This is one of two jaws of a small air gripper. It slides in a slot under a cover plate and carries the user's finger. Datum: gripper axis at the slot floor, X toward opening.
- Slot: 25.4 mm long, centred; this jaw has Y 0 to −6.35, Z 0 to 7.9, and the other jaw the rest
- Plate: Z 7.9 to 9.9, cut away beyond X 4.8 from Y −6.6 to 0.25
- Drive, jaw closed: a rib at Z 0.3 to 3.0, Y −0.1 to −3.15. Its closing face starts at X −4.8 and leans 37° from Z toward −X; the opening face is parallel, 10 mm further. It rises 2.65 mm to open the jaw by 2
- At assembly the rib rises 4.9 mm, followed by a 4 mm rod on the axis
- Finger: two #4-40 screws at Y ±3.5; 78 N at Z 34.9
- Five million greased cycles; 1,600 a year

A long finger tips the jaw, so the slider takes all the length that the travel leaves: 23.4 of 25.4 mm. It is milled from 16MnCr5, and the slider is case-hardened, with guides and ramps ground.

The neck fits the plate's notch and is 5.5 mm thick. At its 1.5 mm grinding relief, 78 N × 26.6 mm gives about 74 MPa. Above the plate the post spreads to 12.66 mm, because screws 7 mm apart do not fit the 6.3 mm neck. The finger holes are tapped through and countersunk on both sides.

A sloping slot 3.2 mm deep takes the rib with 0.025 mm of play at each ramp. It runs out through the top, so the rib can rise at assembly, and a relief 2.2 mm deep beside it then clears the rod. A pocket 14 × 3 × 0.3 mm in the outer side stores grease.

The part in CadQuery (millimetres):

```python
"""Jaw, closed. Z 0 is its underside, 0.025 above the slot floor."""

from math import radians, tan
import cadquery as cq

BODY_L = 25.4
BODY_H = 23.8
SLOT_W, SLOT_DEPTH = 12.7, 7.9
SLOT_Z = BODY_H - SLOT_DEPTH
PLATE_T = 2.0
JAW_TRAVEL = 2.0
SIDE_PLAY, LIFT_PLAY = 0.02, 0.025  # at each sliding face, before the body's coat
JAW_Z = SLOT_Z + LIFT_PLAY
SLIDER_H = SLOT_DEPTH - 2 * LIFT_PLAY
JAW_Y = SLOT_W / 2 - SIDE_PLAY
TAIL_X, POST_OUT = -BODY_L / 2, BODY_L / 2 - JAW_TRAVEL
POST_T, POST_GAP, POST_CHAMFER = 5.5, 0.35, 0.3
POST_IN = POST_OUT - POST_T
OVERALL_H = 31.8
POST_Z, TIP_Z = BODY_H + PLATE_T + POST_GAP - JAW_Z, OVERALL_H - JAW_Z
UNC_4_D, UNC_4_MOUTH = 2.84, 3.4
FINGER_PITCH, FINGER_DROP = 7.0, 3.0  # #4-40 holes for the fingers
ROOT_D, ROOT_SHIFT = 1.5, 0.4  # grinding relief at the root of the neck
ROOT_PLACE = (POST_IN - ROOT_SHIFT, SLIDER_H + ROOT_SHIFT)
POCKET_L, POCKET_W, POCKET_DEPTH = 14.0, 3.0, 0.3  # grease pocket in the slider's outer side
POCKET_PLACE = (-JAW_TRAVEL / 2, SLIDER_H / 2)
RAMP_ANGLE = 37  # from the piston's axis
SLOPE = tan(radians(RAMP_ANGLE))
WEDGE_LIFT = 0.3
RIB_X, RIB_L = -4.8, 10.0  # foot of the closing ramp, and from ramp to ramp
TIP_CUT = 0.4  # taken off each sharp end of a ramp
RAMP_PLAY, RAMP_DEPTH = 0.025, 3.2
RELIEF_X, RELIEF_DEPTH = -5.9, 2.2  # clears the rod
WEDGE_Z = SLOT_Z + WEDGE_LIFT
FINGER_PLACES = [(s * FINGER_PITCH / 2, TIP_Z - FINGER_DROP) for s in (1, -1)]


def ramp_x(height):
    """Where the wedge's closing ramp lies at a height above the wedge's foot."""
    return RIB_X - height * SLOPE


def ramp_slot_outline():
    """The sloping slot in a jaw, as X and Z."""
    land, foot = TIP_CUT / SLOPE, WEDGE_Z - JAW_Z
    closing = lambda z: ramp_x(z - foot) - RAMP_PLAY
    opening = lambda z: ramp_x(z - foot) + RIB_L + RAMP_PLAY
    top = SLIDER_H - land
    return [(closing(land), 0), (opening(0), 0), (opening(top), top), (opening(top), SLIDER_H),
            (closing(SLIDER_H), SLIDER_H), (closing(land), land)]


def jaw_outline():
    """Slider, neck and post seen from the side, as X and Z."""
    c = POST_CHAMFER
    return [(TAIL_X, 0), (POST_OUT, 0), (POST_OUT, TIP_Z - c), (POST_OUT - c, TIP_Z), (POST_IN + c, TIP_Z),
            (POST_IN, TIP_Z - c), (POST_IN, SLIDER_H), (TAIL_X, SLIDER_H)]


def overhang_outline():
    """The part of the post that reaches over the cover plate, as X and Z."""
    return [(POST_IN, POST_Z), (POST_OUT, POST_Z), *jaw_outline()[2:6]]


# slider, neck and post, half the slot wide
jaw = (
    cq.Workplane("XZ").workplane(offset=SIDE_PLAY)
    .polyline(jaw_outline()).close()
    .extrude(JAW_Y - SIDE_PLAY)
)
# the post's other half
overhang = (
    cq.Workplane("XZ").workplane(offset=-JAW_Y)
    .polyline(overhang_outline()).close()
    .extrude(JAW_Y + SIDE_PLAY)
)
jaw = jaw.union(overhang).edges("<Y or >Y").chamfer(POST_CHAMFER)
jaw = jaw.cut(cq.Workplane("XZ").moveTo(*ROOT_PLACE).circle(ROOT_D / 2).extrude(JAW_Y))
# chamfer along the inner edge of the foot
jaw = jaw.cut(
    cq.Workplane("YZ").workplane(offset=TAIL_X)
    .polyline([(-SIDE_PLAY - POST_CHAMFER, 0), (-SIDE_PLAY, 0), (-SIDE_PLAY, POST_CHAMFER)]).close()
    .extrude(POST_OUT - TAIL_X)
)
# sloping slot for the wedge's rib, and the relief for the rod
jaw = jaw.cut(cq.Workplane("XZ").polyline(ramp_slot_outline()).close().extrude(RAMP_DEPTH))
jaw = jaw.cut(
    cq.Workplane("XZ").moveTo(RELIEF_X, 0)
    .rect(RIB_X - RELIEF_X, SLIDER_H / 2, centered=False)
    .extrude(RELIEF_DEPTH)
)
# grease pocket, which the slot's wall covers over the whole travel
jaw = jaw.cut(
    cq.Workplane("XZ").workplane(offset=JAW_Y)
    .pushPoints([POCKET_PLACE]).slot2D(POCKET_L, POCKET_W)
    .extrude(-POCKET_DEPTH)
)
# finger holes, countersunk from both sides
for x, side in ((POST_OUT, 1), (POST_IN, -1)):
    face = cq.Plane(origin=(x, 0, 0), xDir=(0, side, 0), normal=(side, 0, 0))
    jaw = (
        jaw.copyWorkplane(cq.Workplane(face))
        .pushPoints(FINGER_PLACES)
        .cskHole(UNC_4_D, UNC_4_MOUTH, 90, POST_T)
    )

result = jaw
```
